Design the bumper that closes the front of a robotic mower's floating hood and meets obstacles first. In mm: x from the middle, y back from the drive axle, z above ground.

- The hood's lower edge is at z 93, with a wall 3 thick. Its outside runs smoothly through x/y 0/-433, 70/-426, 136/-400, 188/-351, 224/-282, 247/-208 and 262/-130, and the same on the other side. Above the edge it leans in slightly.
- The hood has six bosses for 4.2 mm thread-forming screws, driven from below. They end at x ±124, y -384, z 142; x ±198, y -285, z 146; and x ±230, y -172, z 158.
- Nothing may hang below z 50 or reach behind y -125, where the drive wheels turn.
- A 14 kg mower hits at 0.5 m/s, 1.75 J, in any weather.
- 20,000 a year.

A bumper should give rather than crack, in frost and after summers of sun too. Plain PP turns brittle near 0 °C, and sunlight embrittles it, so I choose an impact-resistant PP copolymer with UV stabiliser, injection moulded. The wall follows the hood's plan and stands 3 mm proud of it, so that it touches first. It runs from z 55 to just over 100, 3.8 mm thick below the hood's edge and 2 at the foot.

A blow must not hang on the screws alone. The hood's edge therefore stands in a step: a shelf 2.8 thick lies 0.2 under it, and a lip rises outside it. A push from the front goes through the lip straight into the hood's wall.

The bosses sit 49 to 65 mm above that shelf. Six hollow posts reach up to them, each with a 3 mm roof under the screw's head. Their bores start at about 9 mm and widen downward, which lets a screwdriver in and the core out. The shelf is cut back to a narrow band to save material, but stays broad round each post. It is also where the mould parts.

CAD program (build123d, mm):

```python
"""Front skirt."""

import math
from contextlib import contextmanager
from build123d import *
from build123d.topology import SkipClean

WALL = 3
RIM_Z = 93  # the hood's lower edge, behind the skirts
PLAN = [(0, -433, 15), (70, -426, 14), (136, -400, 12), (188, -351, 11), (224, -282, 12), (247, -208, 14), (262, -130, 14), (267, -40, 11),
        (263, 50, 8), (248, 126, 9), (212, 203, 11), (157, 259, 21), (85, 285, 26), (0, 293, 26)]
ARCH_R = 130  # the opening round the tyre
SKIRT_Z, SKIRT_TOP, SKIRT_PROUD = 55, 103, 3
FRONT_POSTS = [(124, -384, 142), (198, -285, 146), (230, -172, 158)]  # the skirts' screw posts: x, y, top
CLEAR = 4.6


@contextmanager
def sculpted():
    """Leaves lofted faces unmerged, which keeps their edges simple."""
    before, SkipClean.clean = SkipClean.clean, False
    yield
    SkipClean.clean = before


def tan(degrees):
    return math.tan(math.radians(degrees))


def both(points):
    """Each point and its twin on the other side."""
    return [(s * p[0], *p[1:]) for p in points for s in ((1, -1) if p[0] else (1,))]


def mirrored(half):
    """A whole outline, anticlockwise, from its +x half."""
    return [*half, *((-p[0], *p[1:]) for p in reversed(half) if p[0])]


def peg(at, z0, z1, d, draft=1.0):
    """A round boss or core pin, d across at z0, that narrows toward z1."""
    base, high = Plane((at[0], at[1], z0), z_dir=(0, 0, z1 - z0)), abs(z1 - z0)
    return Solid.make_cone(d / 2, d / 2 - high * tan(draft), high, base) if draft else Solid.make_cylinder(d / 2, high, base)


def sideways(points, reach=400):
    """A side view of (y, z), drawn across the whole width."""
    return Solid.extrude(Face(Wire.make_polygon([(-reach, y, z) for y, z in points])), (2 * reach, 0, 0))


def plan_ring(z, inset, lean=0.0):
    """The hood's plan at height z, moved in by inset and by that share of each point's lean."""
    points = mirrored(PLAN)
    run = [0.0]
    for a, b in zip(points, [*points[1:], points[0]]):
        run.append(run[-1] + math.dist(a[:2], b[:2]))
    plan = Edge.make_spline([p[:2] for p in points], periodic=True, parameters=run)
    inward = [Vector(0, 0, 1).cross(plan.tangent_at(Vector(p[:2]))) for p in points]
    return Wire([Edge.make_spline([Vector(x, y, z) + n * (inset + lean * most) for (x, y, most), n in zip(points, inward)], periodic=True, parameters=run)])


def band(*levels):
    """A solid through rings of the hood's plan; each level is (z, inset)."""
    return Solid.make_loft([plan_ring(z, inset) for z, inset in levels], ruled=True)


def skirt_post_cores(posts):
    return [peg((x, y), z - WALL, RIM_Z - 5, 9, -1).fuse(peg((x, y), z - WALL - 1, z + 1, CLEAR + 0.2)) for x, y, z in posts]


side_view = [(-460, SKIRT_Z), (-ARCH_R + 2, SKIRT_Z), (-ARCH_R + 3, RIM_Z - 1.5), (-ARCH_R - 3, SKIRT_TOP + 2), (-460, SKIRT_TOP)]
posts = both(FRONT_POSTS)

top = max(z for _, z in side_view)
with sculpted(), BuildPart() as bumper:
    add(band((SKIRT_Z - 1, 1.2 - SKIRT_PROUD), (RIM_Z - 1.5, -SKIRT_PROUD), (top + 1, 0.03 * (top - RIM_Z) + 0.4 - SKIRT_PROUD)))
    add(band((SKIRT_Z - 2, 3.2 - SKIRT_PROUD), (RIM_Z - WALL, 3.8 - SKIRT_PROUD)), mode=Mode.SUBTRACT)
    add(band((RIM_Z - 0.2, -0.2), (top + 2, -0.6)), mode=Mode.SUBTRACT)
    shelf = band((RIM_Z - 5, 9), (RIM_Z + 1, 9))
    add(shelf.cut(*[peg((x, y), RIM_Z - 6, RIM_Z + 2, 44, 0) for x, y, _ in posts]), mode=Mode.SUBTRACT)
    add(sideways(side_view), mode=Mode.INTERSECT)
    add([peg((x, y), z, RIM_Z - 1, 13, -1) for x, y, z in posts])
    add(skirt_post_cores(posts), mode=Mode.SUBTRACT)

result = bumper.part
```
